Across the front of a gantry mill lies a threshold that carries two sliding doors of about 35 kg each; someone may lean on a door's top with 300 N, 960 mm above the threshold. From mid-length and the underside, its ends rest on wall plates with M10 threads at ±1,310 and ±1,610 mm, 21 mm ahead of its centreline, and M20 levelling feet stand at ±400 and ±1,100 mm; on top, 11 mm behind the centreline, door rails centred at ±1,150 mm take 36 M6 screws each at 60 mm pitch, with bumpers out to ±2,263 mm, each on two M6 screws 28 mm apart across the rail, at ±53 and ±2,248 mm. Front panels need M6 at ±1,325, ±1,755 and ±2,185 mm, 52 mm up, and door locks need M6 at the back, 66 x 26 mm patterns at ±1,320 mm, 38 mm up; 20 a year.

Leaning on a door twists the sill with 300 N m about its middle, so I want a closed section: 88.9 x 76.2 mm S235 tube with a 6.35 mm wall. Held only at the inner M10 screws, it turns 0.9 mrad, which is 0.9 mm at the door's top. An open channel of the same wall has less than a hundredth of that torsional stiffness.

The wall gives M6 screws six turns, so rails, panels and locks all screw straight into the tube.

The M10 screws clamp only the lower wall, through 18 mm access holes in the upper one. Clamping through both walls would squeeze the tube under the door rails. It is sawn to 4,530 mm, just past the outer bumpers, and drilled in a jig.

The part in build123d (millimetres):

```python
"""Sill. The origin is at the middle of the tube, 38.1 mm above its underside; x runs along it, and y to the back."""

from build123d import *

UP = (0, 0, 1)
DOWN = (0, 0, -1)
BACK = (0, 1, 0)
FRONT = (0, -1, 0)
SIDES = (1, -1)


def row(count, pitch, middle=0):
    """Evenly spaced stations about a middle."""
    return [middle + (k - (count - 1) / 2) * pitch for k in range(count)]


def corners(width, height, middle=(0, 0)):
    """The four corners of a rectangular pattern."""
    return [(a, b) for a in row(2, width, middle[0]) for b in row(2, height, middle[1])]


THIN = 1.52
SHEET = 1.9
LIGHT = 6.35
CLEAR = {3: 3.4, 4: 4.5, 5: 5.5, 6: 6.6, 8: 9, 10: 11, 12: 13.5, 16: 17.5}  # ISO 273 medium
DOG_L = 30
DOG_SCREWS = row(2, 28)
WALL_X = 1660
BASE_Z = 38.1
STRINGERS = (-1100, -400, 400, 1100)
FRONT_W = 4800
OPENING = 2500
HOUSING_X = (FRONT_W + OPENING) / 4
HOUSING_SCREWS, HOUSING_SCREW_Z = (-500, -70, 360), 90
SILL, SILL_L = (88.9, 76.2), 4530
SILL_Y = SHEET + SILL[0] / 2
SILL_Z = BASE_Z + SILL[1] / 2
SILL_TOP = BASE_Z + SILL[1]
SILL_BOLTS, SILL_BOLT_Y = (-350, -50), 25
DOOR_W = 1296
DOOR_GAP = 2.5
DOOR_TRAVEL = 1000
DOOR_X = DOOR_GAP + DOOR_W / 2
TRACK_Y = 57
TRACK_GUIDE_H = 36
RUNNERS = row(2, 1060)
RUNNER_L = 105
TRACK_L, TRACK_X = 2 * RUNNERS[1] + RUNNER_L + DOOR_TRAVEL, DOOR_X + DOOR_TRAVEL / 2
TRACK_HOLES = row(36, 60)
DOOR_Z = SILL_TOP + TRACK_GUIDE_H
DOOR_BAR = (1270, 50.8, 22.225)
DOOR_BAR_TOP = DOOR_Z + THIN + DOOR_BAR[2]
LOCK_X = DOOR_X + 670
LOCK_Z = DOOR_BAR_TOP - DOOR_BAR[2] / 2
INTERLOCK_SCREWS = corners(66, 26, (0, SILL_Z - LOCK_Z))


def facing(point, out):
    """A place at a point, with its z along `out`."""
    return Plane(origin=point, z_dir=out).location


def holes(diameter, points, out, depth):
    """Holes from points on a face whose normal is `out`."""
    with Locations(*[facing(p, out) for p in points]):
        Cylinder(diameter / 2, depth, align=(Align.CENTER, Align.CENTER, Align.MAX), mode=Mode.SUBTRACT)


def about(size):
    return -size / 2, size / 2


def box_section(size, wall, plane):
    """A hollow section with corners of twice its wall."""
    with BuildSketch(plane) as sketch:
        RectangleRounded(*size, 2 * wall)
        RectangleRounded(size[0] - 2 * wall, size[1] - 2 * wall, wall, mode=Mode.SUBTRACT)
    return sketch.sketch


with BuildPart() as sill:
    extrude(box_section(SILL, LIGHT, Plane.YZ), SILL_L / 2, both=True)
    top, track = SILL[1] / 2, TRACK_Y - SILL_Y
    holes(20, [(x, 0, -top) for x in STRINGERS], DOWN, LIGHT)
    for s in SIDES:
        for size, z in ((18, top), (CLEAR[10], LIGHT - top)):  # the screws clamp the lower wall, through holes in the upper
            holes(size, [(s * (WALL_X + x), SILL_BOLT_Y - SILL_Y, z) for x in SILL_BOLTS], UP, LIGHT)
        holes(6, [(s * TRACK_X + x, track, top) for x in TRACK_HOLES], UP, LIGHT)
        holes(6, [(s * TRACK_X + x, track + y, top) for x in about(TRACK_L + DOG_L) for y in DOG_SCREWS], UP, LIGHT)
        holes(6, [(s * (HOUSING_X + x), -SILL[0] / 2, HOUSING_SCREW_Z - BASE_Z - top) for x in HOUSING_SCREWS], FRONT, LIGHT)
        holes(6, [(s * LOCK_X + x, SILL[0] / 2, LOCK_Z + z - SILL_Z) for x, z in INTERLOCK_SCREWS], BACK, LIGHT)

result = sill.part
```
